Forty times a year, a gripper needs a flat backing plate for its air valve, pressure regulator and two guard posts, on the front of a painted steel chassis plate. All threads are in the chassis plate behind. With the lowest panel screw as datum (x, z in mm), the M5 panel screws are at (0, 0), (±117, 81) and (−84, 56), and the M5 posts at (±40, −1). The valve's M4 screws are at (−15, 31) and (17, 31), the regulator's at (92, 37) and (106, 37). A cover's edge lies 9 mm below the datum; the chassis plate ends 96 mm above it and is 266 mm wide at the top.

The threads behind carry the devices, so this plate only has to be flat, clean and easy to change. I laser-cut it from 3.04 mm 5052 and anodise it; there is nothing to bend or tap. At 262 × 99 mm it stays inside the chassis plate's outline and 1 mm above the cover. The two top corners are cut off at 8 mm.

M5 screws and posts get 5.5 mm holes and the M4 screws 4.5 mm. Three further 4.5 mm holes are spares.

CAD program (CadQuery, mm):

```python
"""Valve plate, seen from the front. y = 0 is its lower edge, 8 mm below the lowest panel screw; the constants give heights on the gripper, where that screw is at 600."""

import cadquery as cq

STRAP = 3.04
CLEAR = {3: 3.4, 4: 4.5, 5: 5.5, 6: 6.6, 8: 9, 10: 11}  # clearance holes
PANEL_HALF = 131
PANEL_Z0 = 592
PANEL_Z1 = 691
PANEL_SCREWS, SPARE_HOLES = [(-117, 681), (117, 681), (0, 600), (-84, 656)], [(-76, 604), (-76, 624), (42, 622)]
GUARD_POSTS = [(-40, 599), (40, 599)]
VALVE_X = 1
VALVE_Z = 641
VALVE_HOLES = [(-16, -10), (16, -10)]
REG_X = 99
REG_Z = 615
REG_HOLES = [(-7, 22), (7, 22)]
VALVE_SCREWS = [(VALVE_X + x, VALVE_Z + z) for x, z in VALVE_HOLES]
REG_SCREWS = [(REG_X + x, REG_Z + z) for x, z in REG_HOLES]

plate = (
    cq.Workplane("XY")
    .box(2 * PANEL_HALF, PANEL_Z1 - PANEL_Z0, STRAP, centered=(True, False, False))
    .edges("|Z and >Y")
    .chamfer(8)
)
for d, points in ((5, PANEL_SCREWS + GUARD_POSTS), (4, VALVE_SCREWS + REG_SCREWS + SPARE_HOLES)):
    plate = (
        plate.faces(">Z")
        .workplane(origin=(0, 0, 0))
        .pushPoints([(x, z - PANEL_Z0) for x, z in points])
        .hole(CLEAR[d])
    )

result = plate
```
